- Hinged leaf of a dining table. It hangs beside the table, or is raised level and rests on a swing-out support.
- Datum: middle of the hinged edge, outside its edging, at the underside. Left and right are as seen from the free edge.
- Fixed top: 660 mm long, 18 mm thick, 1.2 mm away.
- Two hinges centred 267 mm left and right, pins 0.6 mm outside the edge and 718 mm above the floor. Screws 3.5 x 16 through a 2 mm plate: two 13 mm from the pin at ±17 mm, one 18 mm from it at the centre.
- A support block, 86 x 40 mm with R7 corners, must sit 2 mm into the underside. Its seat centre is 387.6 mm out and 1.8 mm left. The block reaches 51 mm one way from there and 35 mm the other, the short end pointing right and outward at 30 degrees to the hinged edge. Two 3.5 mm screws at the seat, 20 mm apart across the block, go 13 mm in.
- Edging: 0.6 mm pine veneer on all four edges.
- Reach: at least 425 mm. Lift at the free edge: at most 25 N.
- Load: 200 N. 800 a year.

Lifting force decides the panel. In 18 mm plywood, 505 mm deep over its edging, the leaf weighs about 4.1 kg, so the free edge takes 20 N. That depth gives more reach than asked and still hangs 212 mm clear of the floor. Plywood also stays flat against the fixed top.

The sheet is routed to 658.8 x 503.8 mm, face down, with all pilots and the block's housing in one set-up. The pilots stop 3 mm short of the show face.

The housing is 2 mm deep and 0.2 mm larger than the block. Its corners are round, so a router cutter can form them.

The outer corners are rounded to R34.4. Veneer 0.6 mm thick bent round that radius is strained by 0.3 / 34.7 = 0.9 per cent, so one strip can run round all three free edges. A 1.4 mm bevel takes the sharpness off the upper edge.

The model, in OpenSCAD:

```openscad
// Leaf.

$fn = 96;

HEIGHT = 740;
LENGTH = 660;
TOP_W = 250;
PANEL_T = 18; // a stock sheet that takes the hinge screws
LEAF_W = 505;
LEAF_R = 35;
LIP_T = 0.6;
LIP_BEVEL = 2;
PANEL_BEVEL = LIP_BEVEL - LIP_T;
JOINT_GAP = 1.2; // between the top and a raised leaf
UNDER = HEIGHT - PANEL_T;
LEG = 44;
LEG_X = 265;
LEG_Y = 98;
RAIL_T = 18;
LONG_SPAN = 2 * LEG_X - LEG;
GATE_LEG_W = 35;
GATE_END_GAP = 5;
GATE_SIDE_GAP = 2;
GATE_SWING = 60;
GATE_Y = LEG_Y + GATE_SIDE_GAP + RAIL_T / 2;
GATE_LEG_X = -LONG_SPAN / 2 + GATE_END_GAP + GATE_LEG_W / 2;
STOP_W = 40;
STOP_BACK = 25;
STOP_R = 7;
STOP_SCREW_PITCH = 20;
SEAT_W = RAIL_T + 2;
RAMP_L = 35;
RAMP_LAND = 6;
// the stop is let in, so that its ramp rises out of the leaf without a step
HOUSING_DEEP = 2;
HOUSING_PLAY = 0.2;
STOP_FRONT = -SEAT_W / 2 - RAMP_LAND - RAMP_L;
STOP_END = SEAT_W / 2 + STOP_BACK;
HINGE_L = 50;
LEAF_HINGE_HOLES = [[13, -17], [18, 0], [13, 17]];
GATE_HINGE_KNUCKLE = 5.5;
LEAF_HINGE_X = (LONG_SPAN + HINGE_L) / 2 - 1; // just outside the gate's path
PIN_PROUD = 3.5;
GATE_PIN = [(LONG_SPAN - GATE_HINGE_KNUCKLE) / 2, -GATE_Y - RAIL_T / 2 - PIN_PROUD, 0];
PILOT_D = 2.4;
PILOT_DEEP = 15;
DRILL_POINT = 0.3; // length of a 118 degree point, in diameters
EPS = 0.01;

RAISED_LEAF = [0, -TOP_W / 2 - JOINT_GAP, UNDER];
STOP_HOLES = [for (s = [-1, 1]) [s * STOP_SCREW_PITCH / 2, 0, 0]];
LEAF_PILOTS = [
    for (e = [-1, 1], h = LEAF_HINGE_HOLES)
        [e * LEAF_HINGE_X + h[1], JOINT_GAP / 2 - h[0], 0]
];

module turned_about(point, angle) {
    translate(point) rotate(angle) translate(-point) children();
}

module raised_stop() {
    turned_about(GATE_PIN, GATE_SWING)
        translate([GATE_LEG_X, (SEAT_W - RAIL_T) / 2 - GATE_Y, UNDER])
            rotate([180, 0, 0])
                children();
}

module stop_on_leaf() {
    translate(-RAISED_LEAF) raised_stop() children();
}

// A blind hole from the origin up +z, deep to the drill's tip.
module drilled(d, deep = PILOT_DEEP) {
    rotate_extrude()
        polygon([[0, -EPS], [d / 2, -EPS], [d / 2, deep - DRILL_POINT * d], [0, deep]]);
}

module housing() {
    r = STOP_R + HOUSING_PLAY / 2;
    stop_on_leaf()
        translate([0, (STOP_FRONT + STOP_END) / 2, -HOUSING_DEEP])
            linear_extrude(HOUSING_DEEP + EPS)
                offset(r = r) offset(delta = -r)
                    square([STOP_W + HOUSING_PLAY, STOP_END - STOP_FRONT + HOUSING_PLAY], center = true);
}

module pilots() {
    for (p = LEAF_PILOTS)
        translate(p) drilled(PILOT_D);
    stop_on_leaf()
        for (p = STOP_HOLES)
            translate(p) rotate([180, 0, 0]) drilled(PILOT_D);
}

module outline(inset) {
    hull() {
        translate([-LENGTH / 2 + inset, -LEAF_R])
            square([LENGTH - 2 * inset, LEAF_R - inset]);
        for (s = [-1, 1])
            translate([s * (LENGTH / 2 - LEAF_R), -LEAF_W + LEAF_R])
                circle(r = LEAF_R - inset);
    }
}

module leaf() {
    difference() {
        hull() {
            linear_extrude(PANEL_T - PANEL_BEVEL) outline(LIP_T);
            linear_extrude(PANEL_T) outline(LIP_BEVEL);
        }
        housing();
        pilots();
    }
}

leaf();
```
